The round printed ASA head of a disinfection robot is open at the top so that its inside can be reached while it is built, and this part closes it for good. The opening is 174 mm across and 5 mm deep, down to a ledge 7 mm wide; nothing may hang below the ledge, where cables lie, and up to 30 mm above it is free. Staff wipe the top daily with liquid disinfectant, stray UV-C reaches it, it is in plain view, and 25 are needed a year.

Liquid must run off, so the top is a dome, but a low one: 16 mm high in all. Printed, such a shallow surface would show wide steps. Near the middle the slope is about 3°, where a 0.25 mm layer leaves a ring over 4 mm wide. Turning gives it smooth, and the part is round anyway.

ASA bonds to the head, and paint protects it from UV-C.

The diameter is 173.4 mm, 0.3 mm of play all round for the adhesive and the paint. The straight rim is 5 mm high, equal to the opening's depth, so the dome starts flush with the head and the seam lies at its foot.

Underneath I hollow it to save weight, leaving 4 mm at the centre and 3.4 at the thinnest ring. A flat foot from 75 mm radius outward covers the whole ledge. Nothing projects below the foot, and a small chamfer leads it into the opening.

The model, in OpenSCAD:

```openscad
// Lid. The low dome on the hood; its seat is z = 0.

$fn = 192;

LEAD_IN = 0.5;
HOOD_SIDE = [[96, 0], [101, 5], [102.5, 16], [100.5, 31], [95, 40], [87, 44]]; // outside of the printed head, here called the hood: radius, height over its lower rim
HOOD_H = 55;
LID_PLAY = 0.3;
HOOD_EDGE = HOOD_SIDE[len(HOOD_SIDE) - 1];
LID_R = HOOD_EDGE[0] - LID_PLAY; // the lid's seam lies at the foot of the dome
HOOD_TOP = HOOD_EDGE[1];
LID_RIM = 5;
LID_ROOM = [[75, 0], [73, 3], [20, 12]];
LID_SEAT = HOOD_TOP - LID_RIM;
LID_H = HOOD_H - LID_SEAT;

DOME_RISE = LID_H - LID_RIM;
DOME_R = (LID_R * LID_R + DOME_RISE * DOME_RISE) / (2 * DOME_RISE); // level at the crown, down to the rim
DOME_ANGLE = asin(LID_R / DOME_R);
DOME_STEPS = 24;

// from the crown out to the rim
dome = [for (i = [0 : DOME_STEPS])
    let (a = DOME_ANGLE * i / DOME_STEPS)
    [DOME_R * sin(a), LID_H - DOME_R * (1 - cos(a))]];

module lid() {
    rotate_extrude()
        polygon(concat(
            LID_ROOM,
            [[0, LID_ROOM[len(LID_ROOM) - 1][1]]],
            dome,
            [[LID_R, LEAD_IN], [LID_R - LEAD_IN, 0]]
        ));
}

lid();
```
